At the end of each opening stroke, the plate under a circuit breaker's opening spring lands on an oil shock absorber. This part closes the lower end of the spring's guide tube and holds the absorber on the tube's axis.

- Tube: 174 mm inside, with a flange 224 mm across. The flange has six M10 threads on a 202 mm circle, the first 30° from the right.
- Absorber: body threaded M64 x 2 over most of its length. A stop collar on the same thread, 84 mm across, locks down onto this part.
- Load: the spring can deliver 1490 J over 49 mm of stroke, which makes 30 kN downward. At rest 5.3 kN remains.
- Service: with the absorber out, a jack screw in the same thread holds the spring.
- Water that condenses in the tube must run out.

It works in a heated outdoor cabinet; 300 a year.

What counts is a strong thread square to a flat face, so I make a plain disc of S355 and turn it: 224 mm across to match the flange, and 20 mm thick.

The absorber pushes at the middle while the screws hold near the rim. As a ring plate held at its screws, the disc sees about 1.9 x 30 000/20² = 143 MPa, well under the roughly 350 MPa at which this steel yields. At 12 mm it would be 396, and the disc would dish.

The M64 x 2 thread goes right through, with a relief at its lower end. So the absorber can be screwed up or down to set its height, and the jack screw can take its place from below. The collar locks on the flat upper face.

Six 11 mm holes pass the M10 screws, each loaded with 30/6 = 5 kN. One more hole of 11 mm, 70 mm behind the axis, lies between collar and tube and drains the water.

The model, in FreeCAD:

```python
"""Buffer base."""

import math
import FreeCAD as App
import Part
from FreeCAD import Vector


def polar(radius, angle):
    return (radius * math.cos(math.radians(angle)), radius * math.sin(math.radians(angle)))


def bolt_circle(diameter, count, start=0):
    return [polar(diameter / 2, start + 360 * k / count) for k in range(count)]


BUFFER_THREAD, BUFFER_PITCH = 64, 2
BUFFER_FLANGE_D = 224
ABSORBER_BASE_T = 20
BUFFER_BOLTS = bolt_circle(202, 6, 30)
BASE_DRAIN = (0, 70)
CLEARANCE = {4: 4.5, 5: 5.5, 6: 6.6, 8: 9, 10: 11, 12: 13.5, 16: 17.5}  # ISO 273, medium


def half_section(*corners):
    """The outline (radius, z) of a piece that is round about z."""
    points = [Vector(r, 0, z) for r, z in corners]
    return Part.Face(Part.makePolygon(points + points[:1]))


def bore(diameter, start, end, at):
    """Round tools from start to end along z."""
    return [Part.makeCylinder(diameter / 2, end - start, Vector(x, y, start)) for x, y in at]


# The disc, with the chamfer and the DIN 76 relief of its thread
r = BUFFER_THREAD / 2
step = 0.25
relief = 2 * BUFFER_PITCH
base = half_section(
    (r + step, 0),
    (BUFFER_FLANGE_D / 2, 0),
    (BUFFER_FLANGE_D / 2, ABSORBER_BASE_T),
    (r + step, ABSORBER_BASE_T),
    (r, ABSORBER_BASE_T - step),
    (r, relief),
    (r + step, relief),
).revolve(Vector(0, 0, 0), Vector(0, 0, 1), 360)

base = base.cut(bore(CLEARANCE[10], 0, ABSORBER_BASE_T, [*BUFFER_BOLTS, BASE_DRAIN]))

result = base
Part.show(result)
```
